- Hangs a survey aircraft's camera, or another payload of up to 1.5 kg, from eight soft dampers under a tray.
- Datum: the plate's centre, x fore and aft, y across.
- The camera's back is 74 mm in x and 100 mm in y. It has M3 threads 8.5 mm deep at y = ±30 mm, and its lead leaves the middle.
- Dampers sit at x = ±46 mm, y = ±20 and ±40 mm. Each has an 8 mm neck made for a 3 mm plate, a stiffness of 2.5 N/mm and a rated load of 200 g.
- Two fixed posts, 6 mm across, stand at x = ±49 mm, y = 0. Each ends in a 16 mm washer 3 mm below the plate, to catch it.
- Worst load: 4 g on 1.5 kg, or 59 N.
- The propeller shakes the airframe at about 80 Hz in cruise.
- 100 a year are needed.

The dampers' necks call for a 3 mm plate, and 3 mm birch plywood is stiff and light enough. Eight dampers give 20 N/mm, so the 0.62 kg camera swings at about 28 Hz and a 1.5 kg payload at 18 Hz, both well below 80 Hz. A heavy plate would only use up the dampers' capacity.

The outline is 116 x 98 mm with 12 mm corners, which leaves at least 4 mm of wood outside every hole. A 56 x 36 mm opening in the middle passes the camera's lead. Across the camera screws some 55 mm of width remains. Half of 59 N acting 46 mm away bends it with 1,350 N mm, or 16 MPa. Birch plywood bears that along the grain of its outer plies, but not across it, where a three-ply sheet stands only some 10 MPa. So the outer grain must run in x.

Holes of 10 mm round the posts let the plate swing 2 mm sideways without touching, yet the 16 mm washers cannot pass. It is one flat laser cut.

The part in CadQuery (millimetres):

```python
"""Camera plate. The grain of the outer plies runs along x."""

import cadquery as cq

PLY = 3
M3_CLEAR = 3.4
CAMERA_SCREW_Y = 30
CAMERA_PLATE, DAMPER_GRIDS = (116, 98), ((92, 80), (92, 40))  # eight dampers of 200 g bear the greatest payload
DAMPER_NECK = 8
CATCH_X = 49
CATCH_HOLE = 10

window = cq.Workplane("XY").rect(56, 36).extrude(PLY).edges("|Z").fillet(10)
plate = cq.Workplane("XY").rect(*CAMERA_PLATE).extrude(PLY).edges("|Z").fillet(12).cut(window)

for pitches in DAMPER_GRIDS:
    plate = plate.faces(">Z").workplane(origin=(0, 0, 0)).rarray(*pitches, 2, 2).hole(DAMPER_NECK)

plate = (
    plate.faces(">Z").workplane(origin=(0, 0, 0))
    .pushPoints([(-CATCH_X, 0), (CATCH_X, 0)])
    .hole(CATCH_HOLE)
    .faces(">Z").workplane(origin=(0, 0, 0))
    .pushPoints([(0, -CAMERA_SCREW_Y), (0, CAMERA_SCREW_Y)])
    .hole(M3_CLEAR)
)

result = plate
```
